This is the lower deck of an ant-shaped walking robot for dry classrooms, 50 a year. From the body's centre (x forward, y left, mm), M4 pivots with 9 mm washers stand at (±95, ±75), (0, ±75) and (−118.5, 0), each pushed sideways with up to 23 N; M3 screws pass at x 98.3 and 106.3, y ±16 (head servo), x −56.5 and −87.5, y ±31.5 (converter) and x 29.5 and 60.5, y 38 (fuse), and 2.9 mm tapping screws at x 63 and −19, y ±26 (controller support) and x −35 and −60, y 45.5 (battery socket). A battery of 105 x 35 x 23 mm, centred at (20.5, 0), comes out downwards with 8 mm for leads behind it, past a door that has a 2 mm lip at each end of the battery and two M3 screws at (20.5, ±25).

Almost everything here stands on one flat face, so the plate is PLA printed flat on its underside, 249.5 x 178.6 x 6 mm. At 6 mm it holds a 4 mm heat-set insert for each door screw, and the pivot load is light: 23 N / (4 x 6 mm) = 1 MPa.

A lobe of 14.3 mm radius surrounds each hip pivot and carries its washer. Hollow arcs join the lobes and leave out plastic between them. Between the hips the plate is still 51 mm wide either side of the centre line, which leaves 33 mm beside the hatch.

The hatch is 116.8 x 36.5 mm: the battery with 0.75 mm of play all round, one door lip with its clearance in front, and the 8 mm for leads behind. Its mouth is 0.5 mm wider a side and slopes in, which guides the battery and prints without support. The M4 holes are 4.3 mm, countersunk on top to lead the bolts in.

The model, in CadQuery:

```python
"""Bottom plate."""

from math import sqrt
import cadquery as cq

LEFT, RIGHT = 1, -1
M3_CLEAR, M4_CLEAR = 3.3, 4.3
INSERT_D = 4
FIT = 0.3  # between the door's front lip and the end of the hatch
LEAD_IN = 0.5
PLATE_T = 6
HIP_PITCH, HIP_Y, TAIL_X = 95, 75, -118.5
LOBE_R, NOSE_LOBE, TAIL_LOBE = 14.3, 106.2, -114.7
BAY_R = (70, 34.4, 34.4, 50)  # the hollows between the lobes, from nose to tail
BRIDGE_HOLES = [(x, y) for x in (63, -19) for y in (26, -26)]
ADAPTER_HOLES = [(x, y) for x in (98.3, 106.3) for y in (16, -16)]
BATTERY, BATTERY_X, BATTERY_PLAY = (105, 35, 23), 20.5, 0.75
BATTERY_ENDS = (BATTERY_X - BATTERY[0] / 2, BATTERY_X + BATTERY[0] / 2)
DOOR_STEP = 2
DOOR_LIP = (2, 8)
LEAD_ROOM = 8
HATCH = (BATTERY[0] + 2 * BATTERY_PLAY + DOOR_LIP[0] + FIT + LEAD_ROOM, BATTERY[1] + 2 * BATTERY_PLAY)
HATCH_X, HATCH_R = BATTERY_ENDS[0] - BATTERY_PLAY - LEAD_ROOM + HATCH[0] / 2, 1.5
DOOR_HOLES = [(BATTERY_X, y) for y in (25, -25)]
CONVERTER_X = -72
CONVERTER_HOLES = (31, 63)
XT60_SCREWS = 25
HOLDER_AT = (-HIP_PITCH / 2, 45.5)
FUSE_AT = (45, 38)
FUSE_EARS = 31


def add_pair(a, b, k=1):
    return tuple(p + k * q for p, q in zip(a, b))


LOBES = [(NOSE_LOBE, 0), (HIP_PITCH, HIP_Y), (0, HIP_Y), (-HIP_PITCH, HIP_Y), (TAIL_LOBE, 0)]
HIPS = [(row * HIP_PITCH, side * HIP_Y) for side in (LEFT, RIGHT) for row in (1, 0, -1)]
CONVERTER_BOLTS = [(CONVERTER_X + i * CONVERTER_HOLES[0] / 2, j * CONVERTER_HOLES[1] / 2) for i in (1, -1) for j in (1, -1)]
FUSE_BOLTS = [add_pair(FUSE_AT, (FUSE_EARS / 2, 0), i) for i in (1, -1)]
HOLDER_SCREWS = [add_pair(HOLDER_AT, (XT60_SCREWS / 2, 0), i) for i in (1, -1)]


def bay_centre(k):
    """Centre of the hollow that touches lobes k and k + 1."""
    a, b = cq.Vector(LOBES[k]), cq.Vector(LOBES[k + 1])
    rise = sqrt((BAY_R[k] + LOBE_R) ** 2 - (b - a).Length ** 2 / 4)
    return (a + b) * 0.5 + (b - a).normalized().cross(cq.Vector(0, 0, 1)) * rise


def half_outline():
    """The closed outline of the plate's left half."""

    def touch(lobe, bay):
        centre = cq.Vector(LOBES[lobe])
        return centre + (bay_centre(bay) - centre).normalized() * LOBE_R

    def arc_middle(centre, start, end, radius):
        return centre + ((start + end) * 0.5 - centre).normalized() * radius

    nose, tail = cq.Vector(NOSE_LOBE + LOBE_R, 0), cq.Vector(TAIL_LOBE - LOBE_R, 0)
    outline = cq.Workplane("XY").moveTo(nose.x, nose.y)
    outline = outline.threePointArc(arc_middle(cq.Vector(LOBES[0]), nose, touch(0, 0), LOBE_R), touch(0, 0))
    for k, radius in enumerate(BAY_R):
        start, end = touch(k, k), touch(k + 1, k)
        outline = outline.threePointArc(arc_middle(bay_centre(k), start, end, radius), end)
        if k < 3:
            outline = outline.threePointArc(add_pair(LOBES[k + 1], (0, LOBE_R)), touch(k + 1, k + 1))
    outline = outline.threePointArc(arc_middle(cq.Vector(LOBES[4]), touch(4, 3), tail, LOBE_R), tail)
    return outline.close()


def hatch_outline(margin=0):
    return (
        cq.Sketch()
        .push([(HATCH_X, 0)])
        .rect(HATCH[0] + 2 * margin, HATCH[1] + 2 * margin)
        .reset()
        .vertices()
        .fillet(HATCH_R + margin)
        .reset()
    )


plate = half_outline().extrude(PLATE_T).mirror("XZ", union=True)
plate = plate.cut(cq.Workplane("XY").placeSketch(hatch_outline()).extrude(PLATE_T))

# The hatch's mouth leads the pack in, at a slope that prints without support
plate = plate.cut(cq.Workplane("XY").placeSketch(hatch_outline(LEAD_IN)).extrude(DOOR_STEP, taper=20))

result = (
    plate.faces(">Z")
    .workplane(origin=(0, 0, PLATE_T))
    .pushPoints(ADAPTER_HOLES + BRIDGE_HOLES + CONVERTER_BOLTS + HOLDER_SCREWS + FUSE_BOLTS)
    .hole(M3_CLEAR)
    .pushPoints(DOOR_HOLES)
    .hole(INSERT_D)
    .pushPoints(HIPS + [(TAIL_X, 0)])
    .cskHole(M4_CLEAR, M4_CLEAR + 2 * LEAD_IN, 90)
)
```
